To lock a tyre changer's sliding arm, a hand lever squeezes the 50 x 40 mm zinc-plated steel bar inside a closed steel frame. One of these parts goes on each side of the bar, so 1,200 are needed a year. The frame is 25 mm thick along the bar. Its window is 44 mm high and reaches 28 mm to the right of the bar's middle and 29.5 mm to the left, where the lever's M12 screw comes through. The screw presses with 6 kN, and the pair must hold the bar against 1.5 kN along its length. The bar's plating must not be scored, and the parts must stay in place when the clamp is slack.

A channel section does this job without any machining. I saw the shoe from brass channel, 32 x 16 x 3 mm, and tumble it. Brass is softer than the steel bar but harder than its zinc plating, so the shoe's wear doesn't protect the zinc. Its smooth, broad face does, as long as the bar is moved only with the clamp slack; a bar dragged through a tight clamp loses zinc.

The 3 mm web lies between bar and frame. On the right it fills the gap; on the left it leaves 1.5 mm for letting go. The legs point away from the bar and straddle the 25 mm frame with 1 mm of play in all. They reach at least 11 mm past the window's edge, so the shoe can't slide off along the bar, and they pass the holding force to the frame. At 43 mm high it can't drop out of the 44 mm window either.

Contact is 32 x 40 mm, or 4.7 MPa on average at 6 kN. On the left the screw's tip, 9.6 mm across, presses on the middle of the web with 83 MPa, and brass yields at 125 MPa or more. Spread at 45 degrees through the 3 mm web, that leaves about 31 MPa on the bar, too little to dent the zinc. With a friction of 0.15, two faces hold 1.8 kN.

The part in FreeCAD (millimetres):

```python
"""Clamp shoe. The origin is on the bar's side face, at half its height; y points away from the bar, z up."""

import FreeCAD as App
import Part
from FreeCAD import Vector

SHOE_W, SHOE_LEG, SHOE_T, SHOE_H = 32, 16, 3, 43


def make_clamp_shoe():  # it straddles one side of the frame
    shoe = Part.makeBox(SHOE_W, SHOE_LEG, SHOE_H, Vector(-SHOE_W / 2, 0, -SHOE_H / 2))
    channel_w = SHOE_W - 2 * SHOE_T
    channel = Part.makeBox(channel_w, SHOE_LEG, SHOE_H, Vector(-channel_w / 2, SHOE_T, -SHOE_H / 2))
    return shoe.cut(channel)


result = make_clamp_shoe()
Part.show(result)
```
